Seen from behind, each finger of a prosthetic hand shows the bare metal fork that carries its knuckle, and this part gives the fork a smooth, rounded knuckle that fills the gap between the finger's cheeks, at 600 a year. From the knuckle axle, with y to the back and z to the fingertip, the fork is 13.4 mm wide; its back lies at y 15.2 with long corners rounded to 6 mm, swells to y 15.7 below z -5.8, and rolls over at the top with a radius of 5.5 mm about y 9.7, z 3.2. The cheeks pass 13.9 mm apart, the bone's flat underside stands 12 mm above the axle and leans at most 8° back over the fork, the edge of the finger's skin hangs behind it in an arch, 10 mm above the axle in the middle and 8.4 mm at the cheeks, and the part bears only knocks and handling.

Only knocks load this cap, so it can be thin, and its shape is all that counts. It is powder-printed in black PA12: the inside copies the fork, and the outside is free-form, at no cost in tooling.

- The width stays at the fork's 13.4 mm, so the cheeks clear it by 0.25 mm on each side.
- The back is a shallow dome, 16 mm from the axle in the middle and 14.5 mm at the edges. That leaves 0.75 mm of nylon over the fork's back and flanks, and more where it fills the fork's rounded corners.
- The same dome is swept over the top, about an axis at y 8.7, z 3.1. It rises to about z 10.2, and the bone passes over it even when leaning back.
- An unmilled fork leaves the cap too little room: its two top corners break through the dome by up to 0.09 mm. The nylon is then only 0.41 mm thick where the fork's flat back ends, 3.2 mm to each side, which is under the 0.7 mm or so that powder printing needs, and so are the front 2 mm of the flanks. The skin's arch leaves no room for a higher dome at the sides, nor the cheeks for a wider cap. So the fork's designer is asked to mill the fork back where the cap covers it, from y 10.35 and z -5.85 on, to 0.8 mm inside the cap's outside, under the dome and at the flanks alike. The cutter may leave a radius of 1.6 mm in the front lower corner of each flank's cut, and the cap is rounded to match. The cap's inside is drawn to this milled fork, and does not go over an unmilled one. That leaves 0.75 mm of nylon at the thinnest, and the fork keeps 1.2 mm of metal at each side of the bore for its worm.
- It hugs the fork, with 0.03 to 0.1 mm between them for a film of glue, and needs no screw that would show.

The part in FreeCAD (millimetres):

```python
"""Knuckle cap. It hugs the fork's round back and top."""

import math
import FreeCAD as App
import Part
from FreeCAD import Vector

GROUND_AD = 8.55
GROUND_ANGLE = 28
WORM_Y = 9.68
FORK_W = 13.4
BOSS_R = 2.3
FORK_BACK, TOP_R, TOP_Z, CAP_Z, BODY_R = 15.2, 5.5, 3.2, -6, 6
SLOT_R = 1.6
CAP_FRONT, CAP_EDGE, CAP_T, CAP_WRAP, CAP_CENTRE = 10.4, 14.5, 0.8, 80, (8.7, 3.1)  # its dome rises to the arch of the skin
CAP_WALL = 0.75  # at the thinnest; the fork is milled back to 0.05 inside it


def polar(r, angle):
    return r * math.cos(math.radians(angle)), r * math.sin(math.radians(angle))


PIN_AT = polar(GROUND_AD, 90 - GROUND_ANGLE)
FORK_TOP = (FORK_BACK - TOP_R, TOP_Z, TOP_R)


def fork_blank():
    """The fork's upper back, where the cap sits."""
    x, low = -FORK_W / 2, CAP_Z - 1
    y, z, r = FORK_TOP
    dy, dz = PIN_AT[0] - y, PIN_AT[1] - z
    # the straight run from the round top to the pin's boss touches both at this angle
    out = math.degrees(math.atan2(dz, dy) - math.acos((r - BOSS_R) / math.hypot(dy, dz)))

    def on_circle(cy, cz, radius, angle):
        py, pz = polar(radius, angle)
        return Vector(x, cy + py, cz + pz)

    back = on_circle(y, z, r, 0)
    middle = on_circle(y, z, r, out / 2)
    leave = on_circle(y, z, r, out)
    boss = on_circle(*PIN_AT, BOSS_R, out)
    arc = Part.Arc(back, middle, leave).toShape()
    lines = Part.makePolygon([leave, boss, Vector(x, boss.y, low), Vector(x, FORK_BACK, low), back])
    side = Part.Face(Part.Wire([arc] + lines.Edges)).extrude(Vector(FORK_W, 0, 0))

    # the back corners are round in plan
    half, body_back = FORK_W / 2 + 0.05, WORM_Y + BODY_R + 0.05
    body = Part.makeBox(2 * half, body_back + 10, 35, Vector(-half, -10, -20))
    corners = [e for e in body.Edges
               if e.BoundBox.ZLength > 30 and abs(e.CenterOfMass.y - body_back) < 1e-3]
    return side.common(body.makeFillet(BODY_R, corners))


def cap_form(less=0):
    """The cap's outside, or the surface that lies so far inside it. Its front runs on, to be cut at CAP_FRONT."""
    half, rise = FORK_W / 2, FORK_BACK + CAP_T - CAP_EDGE
    r = (half**2 + rise**2) / 2 / rise - less
    half, top, front = half - less, FORK_BACK + CAP_T - less, CAP_FRONT - 1
    edge = top - r + math.sqrt(r**2 - half**2)
    z = CAP_CENTRE[1]
    right, left = Vector(half, edge, z), Vector(-half, edge, z)
    lines = Part.makePolygon([right, Vector(half, front, z), Vector(-half, front, z), left])
    arc = Part.Arc(left, Vector(0, top, z), right).toShape()
    section = Part.Face(Part.Wire(lines.Edges + [arc]))
    wall = section.extrude(Vector(0, 0, -(z - CAP_Z - 0.2 + less)))
    dome = section.revolve(Vector(0, *CAP_CENTRE), Vector(1, 0, 0), CAP_WRAP)
    return wall.fuse(dome).removeSplitter()


form, core = cap_form(), cap_form(CAP_WALL)

# as it is milled under the cap, with a film of glue
fork = fork_blank().translated(Vector(0, 0.1, 0.02)).common(core)

cap = form.cut(Part.makeBox(20, CAP_FRONT, 40, Vector(-10, 0, -20)))
cap = cap.cut(fork).removeSplitter()
feet = [e for e in cap.Edges
        if abs(e.CenterOfMass.y - CAP_FRONT) < 1e-3 and abs(e.CenterOfMass.z - (CAP_Z + 0.2)) < 1e-3]
cap = cap.makeFillet(SLOT_R, feet)  # clears the corners that the cutter leaves in the fork's flanks

result = cap
Part.show(result)
```
